- Grips the floor for a small cleaning robot; two driven wheels each, so 120,000 a year.
- Sits on an ABS rim 16 mm wide, 58 mm diameter at the middle and 57.4 mm at both edges. It must not creep round or walk off.
- The wheel's axis runs 34 mm above the floor.
- A drive arm stands 8.6 mm from the wheel's mid-plane on one side.
- Load 9 N; torque normally under 0.1 N m, 0.5 N m at peak; 80 rpm.
- Must pull on wet tiles and short carpet, climb 12 mm sills, and run without thumping on hard floor.

Sills and carpet want edges that bite, while a hard floor wants steady contact. Two rows of 20 blocks give both. The blocks are 2 mm high, and the rows are offset by half a pitch. Each block spans 11 degrees at its tip and the next one in the other row follows after 9, so rubber always touches the floor and the axle does not bob.

Under the blocks lies a continuous 3 mm band, which brings the outside to 68 mm. At 16 mm wide the tyre is flush with the rim and clears the arm by 0.6 mm.

I mould it in TPE straight over the rim. That removes a stretching operation, and the crown resists sideways drift. Against creep the smooth, round rim offers no key, and the 0.5 N m peak pulls round it with 17 N, more than the shrinkage of soft TPE can be trusted to hold. So the TPE must be a grade that bonds to ABS in the mould; spread over the rim's 2900 mm², the pull then loads the bond with only 0.006 MPa. The mould parts between the two rows, so each half pulls off its own blocks.

The model, in build123d:

```python
"""Tyre, lying flat: z runs along the wheel's axis, and z = 0 is the wheel's mid-plane."""

import math
from build123d import *

def polar(r, angle, at=(0, 0)):
    return at[0] + r * math.cos(math.radians(angle)), at[1] + r * math.sin(math.radians(angle))


ADD = Mode.ADD
CUT = Mode.SUBTRACT
DRAFT = 0.6
TYRE_D = 68
TYRE_W = 16
RIM_D = 58
TREAD = 2
LUGS = 20


def poly(points, r=0):
    turn = sum(a[0] * b[1] - a[1] * b[0] for a, b in zip(points, [*points[1:], points[0]]))
    with BuildSketch() as s:
        Polygon(*(points if turn > 0 else points[::-1]), align=None)
        if r:
            fillet(s.vertices(), r)
    return s.sketch


def path(*points):
    """A closed outline; a point in a list of its own lies on an arc between its neighbours."""
    ring = [*points, points[0]]
    with BuildSketch() as s:
        with BuildLine():
            for k, p in enumerate(ring[:-1]):
                if isinstance(p, list):
                    ThreePointArc(ring[k - 1], p[0], ring[k + 1])
                elif not isinstance(ring[k + 1], list):
                    Line(p, ring[k + 1])
        make_face()
    return s.sketch


def turned(shape, angle):
    return shape.rotate(Axis.Z, angle)


def rise(outline, z0, z1, mode=ADD, taper=DRAFT, on=Plane.XY):
    """Extrudes an outline from z0 to z1 of a plane; it narrows by the draft on the way."""
    way = on.z_dir * math.copysign(1, z1 - z0)
    base, features = on.offset(z0), []
    for face in outline.faces():
        with BuildPart(mode=Mode.PRIVATE) as feature:
            extrude(base.location * face, abs(z1 - z0), dir=way)
            if taper:
                draft([f for f in feature.faces() if abs(f.normal_at().dot(way)) < 0.5], Plane(base.origin, z_dir=way), taper)
        features.append(feature.part)
    add(features, mode=mode)


def spin(profile, at=(0, 0), mode=ADD):
    """Revolves a (radius, z) profile about the upright through a point."""
    revolve(Plane.XZ.shift_origin((at[0], 0, 0)).offset(-at[1]).location * profile, Axis((*at, 0), (0, 0, 1)), mode=mode)


RIM_PROFILE = [(RIM_D / 2 - 0.3, -TYRE_W / 2), (RIM_D / 2, 0), (RIM_D / 2 - 0.3, TYRE_W / 2)]

step, r = 360 / LUGS, TYRE_D / 2
lugs = path(*[point for k in range(LUGS) for a in [k * step]
              for point in (polar(r - TREAD, a - 6.5), polar(r, a - 5.5), [polar(r, a)], polar(r, a + 5.5), polar(r - TREAD, a + 6.5), [polar(r - TREAD, a + step / 2)])])
with BuildPart() as p:
    rise(turned(lugs, 90), 0, TYRE_W / 2)
    rise(turned(lugs, 90 + step / 2), 0, -TYRE_W / 2)
    spin(poly([(0, -TYRE_W / 2), *RIM_PROFILE, (0, TYRE_W / 2)]), mode=CUT)

result = p.part
```
